- Closes one side of a greased ball bearing and carries a rubber lip bonded to its inner face. Distances are from the ball plane.
- Outer ring: a 56 mm bore runs from the face at 9 mm down to a floor at 6.5 mm. At the floor is a groove 0.6 mm wide and 56.6 mm across. Inside the floor the ring's bore is 52 mm.
- Inner ring: a 40 mm land turns at up to 1,500 rpm. The lip must reach it past this part.
- It goes in by an axial push from outside and must not stand out beyond the face.
- Grease at 2 bar pushes it outward with about 240 N.
- Dust, chaff, splashed water.
- 100,000 a year.

It has to enter a 56 mm bore and then hold in a 56.6 mm groove, so part of it must spread in place. DC01 strip, 0.46 mm thick, is soft enough for that. At this number it is blanked, drawn and pierced, then zinc plated against splashes.

The foot is drawn at 30° from the axis, 55.8 mm across, and drops in freely. A die then pushes on the bead. The foot slides outward on the floor, leans to 65° and wedges 0.3 mm deep in the groove all round.

The bead is 54.5 mm across, which leaves 0.75 mm of room beside it. Its crest ends flush with the ring at 9 mm. Inside it the sheet is dished by 0.7 mm. The 42 mm hole leaves a 1 mm gap round the land for the lip.

The model, in FreeCAD:

```python
"""Seal cover. A dished ring with a bead and a flared foot. A die pushes it down: the foot slides outward on the seat's floor and wedges in the ring's groove."""

import math
import FreeCAD as App
import Part
from FreeCAD import Vector

OUTER_W = 18
CRIMP_D = 56.6
CRIMP_Z = 6.5
SHEET = 0.46
BEAD_D, BEAD_R = 54.5, 0.8
DISH_D, DISH_DEPTH, DISH_SLOPE = 51, 0.7, 45
COVER_HOLE = 42
KNEE_Z, FOOT_FLARE = 7.3, 65  # the crimped foot and its lean from the axis
BLANK_Z, BLANK_FLARE = 6.2, 30  # before fitting, the foot reaches further down and leans less


def tan(degrees):
    return math.tan(math.radians(degrees))


FACE_Z = OUTER_W / 2
DISH_Z = FACE_Z - DISH_DEPTH


def cover_corners(flare, end):
    """The middle of the cover's sheet, from its hole over the bead and down the foot."""
    wall, crest, floor = (BEAD_D - SHEET) / 2, FACE_Z - SHEET / 2, DISH_Z - SHEET / 2
    return [Vector(x, 0, z) for x, z in [
        (COVER_HOLE / 2, floor), (DISH_D / 2, floor), (DISH_D / 2 + DISH_DEPTH / tan(DISH_SLOPE), crest), (wall, crest),
        (wall, KNEE_Z), (wall + (KNEE_Z - end) * tan(flare), end)]]


def normal(direction):
    """The direction turned a quarter to the left in the XZ plane."""
    return Vector(-direction.z, 0, direction.x)


def sheet_side(corners, radius, offset):
    """One side of the sheet: its edges, first point and last point, with the middle's corners rounded to the radius."""
    edges = []
    u = (corners[1] - corners[0]).normalize()
    first = start = corners[0] + normal(u) * offset
    for a, b, c in zip(corners, corners[1:], corners[2:]):
        u, v = (b - a).normalize(), (c - b).normalize()
        w = (u + v).normalize()
        length = radius * math.tan(u.getAngle(v) / 2)
        bend = radius if u.x * v.z - u.z * v.x > 0 else -radius  # positive to the left
        centre = b - u * length + normal(u) * bend
        p, m, q = [centre + normal(d) * (offset - bend) for d in (u, w, v)]
        edges += [Part.LineSegment(start, p).toShape(), Part.Arc(p, m, q).toShape()]
        start = q
    v = (corners[-1] - corners[-2]).normalize()
    last = corners[-1] + normal(v) * offset
    edges.append(Part.LineSegment(start, last).toShape())
    return edges, first, last


fitted = True

flare, sole = (FOOT_FLARE, CRIMP_Z) if fitted else (BLANK_FLARE, BLANK_Z)
corners = cover_corners(flare, sole - SHEET)
top, top_first, top_last = sheet_side(corners, BEAD_R - SHEET / 2, SHEET / 2)
under, under_first, under_last = sheet_side(corners, BEAD_R - SHEET / 2, -SHEET / 2)
foot_end = Part.LineSegment(top_last, under_last).toShape()
hole_end = Part.LineSegment(under_first, top_first).toShape()
profile = Part.Face(Part.Wire(top + [foot_end] + under[::-1] + [hole_end]))
cover = profile.revolve(Vector(0, 0, 0), Vector(0, 0, 1), 360)
cover = cover.common(Part.makeCylinder(CRIMP_D / 2, FACE_Z, Vector(0, 0, sole)))

result = cover
Part.show(result)
```
